- Carries a safety laser scanner, which hangs upside down at a corner of a mobile robot's frame.
- Datum: the outer vertical edge of a 40 mm square steel post. F runs forward from it, S sideways, both away from the post.
- Scanner: 1.2 kg, axis at F 65, S 20. Its flat top lies 320 mm above the floor and must be level. It has two M5 threads, at F 75.6, S −11.8 and at F 33.2, S 30.6.
- At this height the post's front face is free for joining, and its side face for 30 mm from the datum.
- A plastic cover limits the room to F 115 and S 70, with a corner radius of 45.
- Load: the scanner's weight, and five times that over thresholds.
- Dry indoor air under the cover.
- 100 a year, two per robot.

The scanner hangs well outside the post, so the shelf has to wrap the post's corner. I cut it from 4 mm S235 by laser and weld it to the frame, with which it is coated. An inner notch fits the corner and gives two weld edges, 36 mm along the front face and 24 mm along the side face. They lie square to each other, so the shelf can't hinge about one seam.

Five times the scanner's weight is 59 N, at 65 mm from the front face. If the 36 mm edge carried all of it, the stress would be 59 × 65 / (36 × 4² / 6) = 40 MPa, far below the steel's 235.

The plate reaches F 90 and S 55, well inside the cover, and its outer corner has a radius of 20. Two plain 5.5 mm holes take the scanner's screws from above. The flat underside is the scanner's seat, so nothing is folded.

CAD program (CadQuery, mm):

```python
"""Scanner shelf. Welded round a post's corner; the scanner hangs under it.

The origin is on the floor, under the middle of the robot's frame, and z points up. The post's outer edge, from which F and S
are measured, stands at x = -320, y = -210; F runs toward -x and S toward -y.
"""

import cadquery as cq

CLEAR = {2: 2.4, 3: 3.4, 4: 4.5, 5: 5.5, 6: 6.6, 8: 9, 10: 11}
POST = 40
POST_AT = (600, 380)
FRAME_T = 4
SIDE_Y = (POST_AT[1] + POST) / 2
SCANNER = (-385, -230)
SCANNER_Z = (169, 221, 320)
SCANNER_SCREWS = ((-15, -30), (-15, 30))

SCANNER_PLACE = cq.Workplane("XY", origin=(*SCANNER, SCANNER_Z[2] + FRAME_T)).transformed(rotate=(0, 0, -135))  # x looks out of the corner


x, y = -(POST_AT[0] + POST) / 2, -SIDE_Y
shelf = (
    cq.Workplane("XY", origin=(0, 0, SCANNER_Z[2]))
    .polyline([(x, y + 36), (x - 90, y + 36), (x - 90, y - 55), (x + 24, y - 55), (x + 24, y), (x, y)])
    .close()
    .extrude(FRAME_T)
    .edges("|Z and <X and <Y")
    .fillet(20)
    .edges("(|Z and <X and >Y) or (|Z and >X and <Y)")
    .fillet(10)
    .copyWorkplane(SCANNER_PLACE)
    .pushPoints(SCANNER_SCREWS)
    .hole(CLEAR[5])
)

result = shelf
```
